The front chuck of a laser tube cutter turns only 68 mm behind the cutting nozzle. Its rails, rollers and racks need a front cover that turns with them.

Positions are from the chuck's axis.
- Four posts end in one plane at (±220, ±50) mm. Each is 20 mm across with an M8 thread in its end.
- A round skirt, 511 mm outside and 1.5 mm thick, closes the rim behind the cover. The two must form one dust-tight shell that lifts off forward.
- Tube of up to 220 mm passes through the middle, and the jaws open to 226 mm.
- The plate that carries the cutting head hangs 8 mm in front of the cover, and the posts' screws sweep past behind it.
- The bed's end plate stands 28 mm in front of the cover's lower edge. The skirt is 178 mm long.
- Speed: 100 rpm, with quick starts and stops, so low inertia is wanted.
- Sparks, molten spatter and fine metal dust strike it all day.
- 60 a year.

Paint would burn off this close to the cut, so the cover is bare 304 stainless, laser cut from 1.5 mm sheet and passivated after welding. The same thickness as the skirt makes the rim weld easy, and the 511 mm outside diameter brings the two edges flush.

The middle opening is 240 mm. That leaves 10 mm round the largest tube and 7 mm outside the fully open jaws, so a tube that isn't quite straight doesn't catch the edge. A closer hole would keep out a little more dust but would be the first thing a bent tube hits.

Four 9 mm holes match the posts, and M8 button screws hold it. Their heads are 4.4 mm high and pass the cutting head's plate with 3.6 mm to spare; cap screws, with heads of 8 mm, would touch it. The holes lie 226 mm from the axis, about 30 mm inside the rim, so the thin sheet is held near its stiff welded edge. It stays flat, with no ribs to collect spatter, and weighs under 2 kg.

The shell doesn't lift off while the chuck is in the machine: drawing the skirt clear takes 178 mm, and the bed's end plate leaves 28 mm. The chuck must be lifted off the bed first, and before that the cutting head's height slide must come off the portal: it ends 16 mm above the cover, whose lower edge must rise 24 mm to pass over the end plate.

CAD program (FreeCAD, mm):

```python
"""Dust face."""

import FreeCAD as App
import Part
from FreeCAD import Vector

CLEAR = {3: 3.4, 4: 4.5, 5: 5.5, 6: 6.6, 8: 9, 10: 11, 12: 13.5, 16: 17.5}
CHUCK_BORE = 226
STAGE_D = 506
STAGE_POSTS = (220, 50)
DUST_T = 1.5
DUST_GAP = 1
MIDDLE = [(0, 0)]


def both(half, middle=0):
    return (middle - half, middle + half)


def four(u, v, middle=(0, 0)):
    return [(middle[0] + a, middle[1] + b) for a in both(u) for b in both(v)]


def rounds(points, d, span):
    return [Part.makeCylinder(d / 2, span[1] - span[0], Vector(x, y, span[0])) for x, y in points]


DUST_R = STAGE_D / 2 + DUST_GAP


def make_dust_face():
    disc = rounds(MIDDLE, 2 * (DUST_R + DUST_T), (0, DUST_T))[0]
    holes = rounds(MIDDLE, CHUCK_BORE + 14, (0, DUST_T))
    holes += rounds(four(*STAGE_POSTS), CLEAR[8], (0, DUST_T))
    return disc.cut(holes)


result = make_dust_face()
Part.show(result)
```
